- Drives a welding boom through 2,000 mm of travel.
- Pinion: module 2, 20 teeth, 20° pressure angle, 21 mm wide, its near end 1 mm off the face of the rack's seat. Its axis stays 38 mm above the shoulder that the rack rests on.
- Seat: a milled flat face with that shoulder along its lower edge. M6 threads, 7 mm deep, lie 7.5 mm above the shoulder, 120 mm apart. With the boom fully out, one of them is 6 mm behind the pinion's axis. Screw heads on the boom's guide blocks pass 22 mm in front of the face.
- Keep at least 25 mm of rack beyond the pinion's axis at both ends of travel.
- Push along the rack: 1.5 kN in use, 2.25 kN when the drive's clutch slips.
- Dust from grinding, slow speed, light grease.
- One to a machine, 60 a year.

With a pitch radius of 20 mm, the pinion puts the rack's pitch line 18 mm above the shoulder. Bar 20 mm square fits that exactly: 18 mm plus one module of tooth. The bar's plain edge then rests on the shoulder and sets the mesh height along its whole length.

There are 332 teeth, 2,086 mm in all, which covers the travel and the margins. The pinion meets 19 mm of the bar's width, so at 2.25 kN a tooth sees about 2,250/(19 x 2 x 0.48) = 123 MPa in bending. C45 takes that unhardened, so the long bar isn't warped by heat.

Eighteen M6 screws hold it, each taking 125 N. Their heads sink 6 mm, which leaves 14 mm to clamp and puts 6 mm of an M6 x 20 in the thread. The counterbores end 2.5 mm below the tooth roots. The bar is sawn and drilled first, then the teeth are cut. Oil protects them, as paint would spoil the mesh.

The part in CadQuery (millimetres):

```python
"""Rack, lying on its back: x runs along it from its front end, y up from the shoulder, z out from the seat's face."""

import math
import cadquery as cq

BOOM_RAIL_LENGTH, BOOM_RAIL_PITCH = 2640, 60  # ISO 12090 size 25
BOOM_RAIL_X = -476
STRIP_PITCH = 2 * BOOM_RAIL_PITCH
RACK_FIRST = 75
MODULE = 2
PINION_X = -285
RACK, RACK_TEETH, RACK_HOLE, RACK_GRIP = 20, 332, 7.5, 14
RACK_L, RACK_X = RACK_TEETH * math.pi * MODULE, PINION_X - 8 * math.pi * MODULE

STRIP_END = BOOM_RAIL_X + BOOM_RAIL_LENGTH
RACK_SCREW_X = [(RACK_FIRST + RACK_X + RACK_L - STRIP_END) % STRIP_PITCH + x for x in range(0, int(RACK_L), STRIP_PITCH)]

pitch, slope = math.pi * MODULE, math.tan(math.radians(20))
gap = [(i * (pitch / 4 + y * slope), RACK - MODULE + y) for i, y in ((-1, MODULE), (-1, -1.25 * MODULE), (1, -1.25 * MODULE), (1, MODULE))]
teeth, root = [(k * pitch + x, y) for k in range(RACK_TEETH + 1) for x, y in gap][2:-2], gap[1][1]

rack = (
    cq.Workplane("XY")
    .polyline([(0, root), (0, 0), (RACK_L, 0), (RACK_L, root), *teeth[::-1]])
    .close()
    .extrude(RACK)
    .faces(">Z")
    .workplane(origin=(0, 0, 0))
    .pushPoints([(x, RACK_HOLE) for x in RACK_SCREW_X])
    .cboreHole(6.6, 11, RACK - RACK_GRIP)
)

result = rack
```
